- Carries a microplate under a row of dispensing nozzles; loaded from above by hand or gripper.
- Datum: middle of the plate's seat; x along travel, y forward, z up, in mm.
- Plate: 127.76 × 85.48, each ±0.5; up to 0.4 kg. A gripper needs 85 mm free on the long sides, 55 mm on the short.
- Carriage: top at z −6, x −56 to −27, front edge y −79. M4 threads at (−41.5, −86) and (−41.5, −100); 3 mm dowels at (−48.5, −96) and (−34.5, −90), 4 mm proud.
- A sprung arm, 5 mm thick, pushes the plate's (−x, −y) corner. It pivots on an M3 screw at (−61, −67), underside z −2, and needs that corner free. Its 3 mm spring lies along x at y −82, z 0.5, and ends at x −48.
- Near y −75 it passes a slot from z −7 to 5.
- A nozzle head may press on the plate with 40 N.
- Water, detergent, ethanol. 300 a year.

The plate's centre hangs 79 mm in front of the carriage's edge, and everything behind it must pass a 12 mm slot. I mill the carrier in one piece from 6061-T6.

- **Tongue.** It is 21.5 × 6 mm. A 40 N push bends it with 40 × 79 / 129 = 24 MPa, and at the far columns twists it with about 18 MPa, both well below yield. Its underside clears the slot by 1 mm.
- **Nest.** 128.6 × 86.4 mm takes the largest plate with 0.3 to 0.4 mm to spare. Corner posts 3.5 mm high have a 1 mm lead-in. Gaps of 88 and 60 mm admit the gripper.
- **Corners.** 9 mm reliefs remove the radius a cutter would leave at the plate's corners.
- **Arm.** The fourth corner is cut away. A 4 mm thick lug takes the pivot's thread. A ridge raises the tongue by 3.5 mm at the spring, whose 3.3 mm hole would otherwise break through the top.
- **Window.** A 67 × 69 mm opening under the plate saves about 74 g of moving mass.

The part in CadQuery (millimetres):

```python
"""Plate carrier."""

import cadquery as cq

CLEAR = {2: 2.4, 3: 3.4, 4: 4.5, 5: 5.5}
PIN_FIT = 3.02  # a slip fit for pins of 3
BED_Y = 152
X_HOME = -122.5
TONGUE_SCREWS = (-7, 7)
TONGUE_PINS = [(-7, -3), (7, 3)]
NEST = cq.Vector(-81, 245, 96)
NEST_X, NEST_Y = 64.3, 43.2  # half sizes of an SBS nest, 128.6 x 86.4
CARRIER_T, POST_H, POST_W, LEAD_IN, TONGUE = 6, 3.5, 3, 1, (-53, -31.5)
ARM_PIVOT = cq.Vector(-61, -67, -2)
ARM_T = 5
ARM_SPRING_Y = -15


def outline(points):
    """A sketch through (x, y) or (x, y, corner radius)."""
    sketch = cq.Sketch().polygon([p[:2] for p in points + points[:1]])
    for px, py, radius in (p for p in points if len(p) == 3):
        sketch = sketch.reset().vertices(cq.NearestToPointSelector((px, py, 0))).fillet(radius)
    return sketch.reset()


def block(x0, x1, y0, y1, z0, z1):
    return cq.Workplane("XY", origin=(x0, y0, z0)).box(x1 - x0, y1 - y0, z1 - z0, centered=False)


def pad(w, l, z0, z1):
    return block(-w / 2, w / 2, -l / 2, l / 2, z0, z1)


x, y, (left, right), end = NEST_X + POST_W, NEST_Y + POST_W, TONGUE, BED_Y - NEST.y - 14

part = (
    cq.Workplane("XY", origin=(0, 0, -CARRIER_T))
    .placeSketch(outline([
        (x, y, 5), (-x, y, 5), (-x, -29, 3), (left, -NEST_Y, 6), (left, -61, 3), (-x, -61, 4), (-x, -73, 4), (left, -73, 3),
        (left, end, 2), (right, end, 2), (right, -y, 4), (x, -y, 5),
    ]))
    .extrude(CARRIER_T + POST_H)
)
part = part.cut(block(-x - 1, left, -80, -55, ARM_PIVOT.z, POST_H))  # the locking arm's lug

part = part.cut(pad(2 * NEST_X, 2 * NEST_Y, 0, POST_H))
lead_in = (
    cq.Workplane("XY", origin=(0, 0, POST_H - LEAD_IN))
    .rect(2 * NEST_X, 2 * NEST_Y)
    .workplane(offset=LEAD_IN + 1)
    .rect(2 * (NEST_X + LEAD_IN + 1), 2 * (NEST_Y + LEAD_IN + 1))
    .loft(ruled=True)
)
part = part.cut(lead_in)
part = part.cut(pad(88, 2 * y + 2, 0, POST_H))  # open to a gripper between the corner posts
part = part.cut(pad(2 * x + 2, 60, 0, POST_H))
part = part.cut(block(-x - 1, left, -55, 0, 0, POST_H))
part = part.cut(
    cq.Workplane("XY")
    .placeSketch(outline([(-45.5, 0), (-45.5, -88, 2), (-x, -88), (-x, end), (0, end), (0, 0)]))
    .extrude(POST_H)
)
part = part.cut(
    cq.Workplane("XY")
    .pushPoints([(u * (NEST_X - 2.5), v * (NEST_Y - 2.5)) for u, v in ((1, 1), (1, -1), (-1, 1))])
    .circle(9 / 2)
    .extrude(POST_H)
)
part = part.cut(block(-44.5, 22.5, -34.5, 34.5, -CARRIER_T, 0).edges("|Z").fillet(6))

part = (
    part.faces(">Z").workplane(origin=(0, 0, 0))
    .pushPoints([(29.5, -31.5), (29.5, 31.5), (-49.2, -48), (-49.2, -63)])
    .hole(CLEAR[3])
    .pushPoints([(X_HOME - NEST.x, BED_Y - NEST.y + v) for v in TONGUE_SCREWS])
    .hole(CLEAR[4])
    .pushPoints([(X_HOME - NEST.x + u, BED_Y - NEST.y + v) for u, v in TONGUE_PINS])
    .hole(PIN_FIT)
    .pushPoints([(ARM_PIVOT.x, ARM_PIVOT.y)])
    .hole(3)
)
part = part.cut(
    cq.Workplane("YZ", origin=(left, ARM_PIVOT.y + ARM_SPRING_Y, ARM_PIVOT.z + ARM_T / 2))
    .circle(3.3 / 2)
    .extrude(5)
)

result = part
```
